- Joins magnet, bearing and impeller in a water-lubricated pump rotor, 3,000 rpm in either direction, day and night.
- Datum: the magnet's middle, z up.
- Magnet: brittle ferrite, 12 mm outside, 5.2 mm bore, 16 mm long, with a notch 8 × 2 × 1 mm across its upper end.
- Fixed ceramic shaft: 2.5 mm, put in last.
- Thrust washers, 6 mm across: faces at z −28.3 and +9.7. Some end float is wanted.
- Impeller: pushed on from below by hand, bore 5.45 mm at its lower end, z −26.9 to −12.0. Its 40° driving tooth reaches z −9.7, at radii 2.9 to 4.4 mm. It must turn freely for more than 120° before it is driven, and stay on when the rotor is pulled out by it.
- Torque: at most 6 W / 314 rad/s = 19 mN·m.
- 60,000 a year.

Pressing a core into ferrite could crack it, so acetal is moulded through the magnet. Flanges of 9.6 mm at both ends hold it, and a key in the notch stops it slipping. Acetal also runs well on a wet ceramic shaft; the bore is 2.7 mm.

The core is 37.3 mm long between washers 38 mm apart, which leaves 0.7 mm of float.

Below the magnet a 5.2 mm stub carries the impeller. A 40° tooth under the lower flange meets the impeller's own tooth after 360 − 80 = 280°. At 19 mN·m the teeth press with only about 5 N.

The stub's end is slit, 1.1 mm wide and 8 mm long, with a barb on each half. The halves must close by about 0.4 mm each for the impeller to pass. Once the shaft is in, they can close by only 0.1 mm, so the impeller is locked on. A rotor that is pulled out slides off the shaft and loses this lock; the barbs' square shoulders, which overlap the impeller by about 0.4 mm a side, then keep it on, as a pull of 20 N closes each half by less than 0.1 mm. Bevels on the slit lead water to the washer.

The model, in FreeCAD:

```python
"""Rotor core."""

import FreeCAD as App
import Part
from FreeCAD import Vector

HUB_D = 8.2
HUB_TOP = 182.5
STUB_D, ROTOR_FLANGE_D, KEY_L, KEY_W, DOG_ANGLE, DOG_H = 5.2, 9.6, 8, 2, 40, 2.3
SHAFT_D = 2.5
SHAFT_L = 45
SHAFT_Z = 162.7
WASHER_T = 0.5
END_FLOAT = (0.1, 0.6)
BUSH_GRIP = 3
MOTOR_Z = 194.5
MAGNET_L = 16
LOWER_THRUST, UPPER_THRUST = SHAFT_Z + BUSH_GRIP, SHAFT_Z + SHAFT_L - BUSH_GRIP
ROTOR_END, ROTOR_TOP = LOWER_THRUST + WASHER_T + END_FLOAT[0], UPPER_THRUST - WASHER_T - END_FLOAT[1]


def box(x, y, z):
    """A block between pairs of limits."""
    size = [abs(b - a) for a, b in (x, y, z)]
    return Part.makeBox(*size, Vector(min(x), min(y), min(z)))


def cylinder(radius, bottom, top):
    """A cylinder about z between two heights."""
    return Part.makeCylinder(radius, top - bottom, Vector(0, 0, bottom))


def dog(z, angle):
    """One tooth of the starting clutch, standing on z."""
    tooth = Part.makeCylinder(HUB_D / 2 + 0.3, DOG_H, Vector(0, 0, z), Vector(0, 0, 1), DOG_ANGLE)
    return tooth.rotated(Vector(0, 0, 0), Vector(0, 0, 1), angle - DOG_ANGLE / 2)


def make_rotor_core():
    """About the middle of the magnet."""
    half, r, rim = MAGNET_L / 2, STUB_D / 2, ROTOR_FLANGE_D / 2
    end, flange, top = ROTOR_END - MOTOR_Z, HUB_TOP + DOG_H + 0.2 - MOTOR_Z, ROTOR_TOP - MOTOR_Z
    core = cylinder(r, end, half).multiFuse([
        cylinder(rim, flange, -half),
        cylinder(rim, half, top),
        box((-KEY_L / 2, KEY_L / 2), (-KEY_W / 2, KEY_W / 2), (half - KEY_W / 2, half)),
        dog(flange - DOG_H, 0),
    ])

    # The stub is slit and has a narrow barb on each half, over which the impeller snaps; the shaft then locks them
    barb = Part.makeCone(r - 0.1, r + 0.5, 0.9, Vector(0, 0, end))
    barb = barb.fuse(cylinder(r + 0.5, end + 0.9, end + 1.2))
    core = core.fuse(barb.common(box((-rim, rim), (-1.5, 1.5), (end, 0))))
    bore = cylinder((SHAFT_D + 0.2) / 2, end, top)
    core = core.cut(bore).cut(box((-0.55, 0.55), (-rim, rim), (end, end + 8)))

    # The slit's edges are bevelled, so that they draw water onto the thrust washer
    profile = Part.makePolygon([
        Vector(-0.95, -rim, end),
        Vector(0.95, -rim, end),
        Vector(0, -rim, end + 0.6),
        Vector(-0.95, -rim, end),
    ])
    bevel = Part.Face(profile).extrude(Vector(0, 2 * rim, 0))
    return core.cut(bevel).removeSplitter()


result = make_rotor_core()
Part.show(result)
```
